On the right side of a robot's wrist, a toothed belt runs from a motor to the joint that tips the hand. This part covers it. Datum: the joint's axis on the wrist's flat side face; x runs to the rear.
- The face is round at the front, radius 58. It narrows to 51 above and below the axis at x = 244, with rear corners rounded 22.
- M4 threads at x = 72, ±43 up, and x = 205, ±42 up, 9 deep.
- Pulleys 36 across at x = 0 and 135; they end 17 out from the face.
- The motor's plate covers x = 102 to 168, ±46 up, 3 thick.
- The wrist works close to obstacles, so stand out little and leave no sharp edge.
- Rain and dust; sealant on the joint. 20 a year.

A shallow shell with rounded edges and inner bosses would need a mould, and 20 a year won't pay for one. It is printed in PA12 and painted.

The outline follows the wrist's face, 0.5 inside it and 2.5 at the rear, so no edge of the cover overhangs. The shell is 22 high. Under a 2.6 roof that leaves 19.4, which clears the pulleys by 2.4. The sides are about 2.8 thick and curve in by 17.5 towards the top, so the wrist slides off what it brushes against.

At each screw the hollow leaves a 12 wide boss that runs into the side wall, which stiffens both. The bosses stay clear of the motor's plate. The screw heads sit 14 deep in 7.8 holes and clamp 8 of plastic. An M4 × 16 then reaches 8 into the thread, and nothing stands proud. But the holes cut into the curved shoulder, where plain outer rims would be sharp edges of roughly 50°. So all four rims are rounded by 0.5. The flat of the top begins further in than the holes, so each rim lies in one smooth surface and the rounding runs right round it.

The part in CadQuery (millimetres):

```python
"""Right wrist cover."""

import math
import cadquery as cq

CHEEK_R, CHEEK_REAR = 58, 51
COVER_H, COVER_END = 22, 242
CLEAR = {3: 3.4, 4: 4.5, 5: 5.5, 6: 6.6, 8: 9, 10: 11, 12: 13.5, 16: 17.5}


def holes(points, top, diameter, depth):
    return cq.Workplane(origin=(0, 0, top)).pushPoints(points).circle(diameter / 2).extrude(-depth)


COVER_SCREWS = [[(72, -43), (72, 43), (205, -42), (205, 42)], [(72, -43), (72, 43), (150, -42), (150, 42)]]


def cheek_outline(end, z, inset=0):
    """The wrist's outline seen along the joint's axis, as far back as end and moved in by inset."""
    r, rear = CHEEK_R - inset, CHEEK_REAR - inset
    x = end - inset
    slope = math.atan2(r - rear, x)
    t = (22 - inset) * math.tan((math.pi / 2 - slope) / 2)      # from each rear corner to the ends of its rounding
    dx, dy = t * math.cos(slope), t * math.sin(slope)
    return (
        cq.Workplane(origin=(0, 0, z))
        .moveTo(0, r)
        .threePointArc((-r, 0), (0, -r))
        .lineTo(x - dx, -rear - dy)
        .tangentArcPoint((x, -rear + t), relative=False)
        .lineTo(x, rear - t)
        .tangentArcPoint((x - dx, rear + dy), relative=False)
        .close()
        .val()
    )


def cheek_loft(sections):
    return cq.Workplane(obj=cq.Solid.makeLoft([cheek_outline(COVER_END, z, inset) for z, inset in sections]))


side = 0

cover = cheek_loft(((0, 0.5), (8, 1), (16, 4.5), (COVER_H, 18)))     # the shoulder reaches in past the screw holes
cover = cover.cut(holes(COVER_SCREWS[side], COVER_H + 1, 7.8, COVER_H - 7))
cover = (
    cover.faces("%CYLINDER").edges()
    .filter(lambda e: e.Center().z > 16)
    .fillet(0.5)      # the holes' rims, sharp where the shoulder falls away
)

# the hollow leaves a boss at each screw
hollow = cheek_loft(((0, 3.3), (8, 3.8), (14.5, 6.8), (COVER_H - 2.6, 14)))
for u, v in COVER_SCREWS[side]:
    hollow = hollow.cut(
        cq.Workplane().center(u, v + math.copysign(15, v)).slot2D(42, 12, 90).extrude(COVER_H)
    )

cover = cover.cut(hollow)
cover = cover.cut(holes(COVER_SCREWS[side], COVER_H, CLEAR[4], COVER_H))

result = cover
```
